A lifting frame hangs from an air cylinder whose foot is sunk into the frame. This part forms the well. Heights count from the cylinder's foot.

- Cylinder: barrel 106 mm across, standing upright.
- Its lower port is on the side at height 24. A fitting up to 28 mm across screws in there after assembly.
- Frame beam: a hollow section 140 mm wide, its underside at height 50 and its top at 130. The part passes through and is welded airtight at both faces, since the beam holds vacuum.
- A 12 mm floor plate, up to 124 mm across, is welded on at height 0; the cylinder is bolted to it.
- Load: 3.4 kN along the axis, and 300 N m of bending from sheets picked off centre.
- Quantity: 150 a year.

Standard tube of 114.3 x 2.9 mm has a 108.5 mm bore, which leaves 1.2 mm around the barrel. It also leaves enough of the 140 mm beam standing on each side, so nothing needs machining to diameter.

The wall is ample. At the window, its weakest section, 3.4 kN over 925 mm² is 3.7 MPa, and 300 N m on about 21 cm³ adds 14 MPa. S235 does, and it welds tight to the beam.

I saw it to 136 mm. It then stands 6 mm proud of the beam's top, which gives the upper fillet weld a wall to sit on.

One 30 mm window at height 24 lets the port's fitting through. Its upper edge is at 39 mm, 11 mm below the beam, so it doesn't touch the vacuum space or its weld.

CAD program (OpenSCAD, mm):

```openscad
// Hub.

$fn = 192;

BOOM_Z = 2850;
HANGER_H = 76;
HANGER_GAP = 2;
HANGER_Z = BOOM_Z - HANGER_GAP - HANGER_H;
ROD_OUT = 446;
BARREL_OUT = 720;
STROKE = 600;
STOP_TUBE = 125;
FOOT_H = 40;
PISTON_H = 35;
GLAND_H = 50;
PORT_Z = 24;
CYLINDER_L = FOOT_H + PISTON_H + STOP_TUBE + STROKE + GLAND_H;
GLAND_Z = HANGER_Z - ROD_OUT;
FOOT_Z = GLAND_Z - CYLINDER_L;
SPINE_H = 80;
// the cylinder's foot stands in a tube through the sealed spine
HUB_D = 114.3;
HUB_WALL = 2.9;
HUB_PROUD = 6;
HUB_WINDOW_D = 30;
SPINE_Z = GLAND_Z - BARREL_OUT - SPINE_H / 2;
HUB_L = SPINE_Z + SPINE_H / 2 + HUB_PROUD - FOOT_Z;
eps = 0.01;

module ring(inner, outer, height) {
    difference() {
        cylinder(d = outer, h = height);
        translate([0, 0, -eps])
            cylinder(d = inner, h = height + 2 * eps);
    }
}

module hub() {
    difference() {
        ring(HUB_D - 2 * HUB_WALL, HUB_D, HUB_L);
        // for the cylinder's lower port
        translate([0, 0, PORT_Z])
            rotate([0, 90, 0])
                cylinder(d = HUB_WINDOW_D, h = HUB_D / 2 + eps);
    }
}

hub();
```
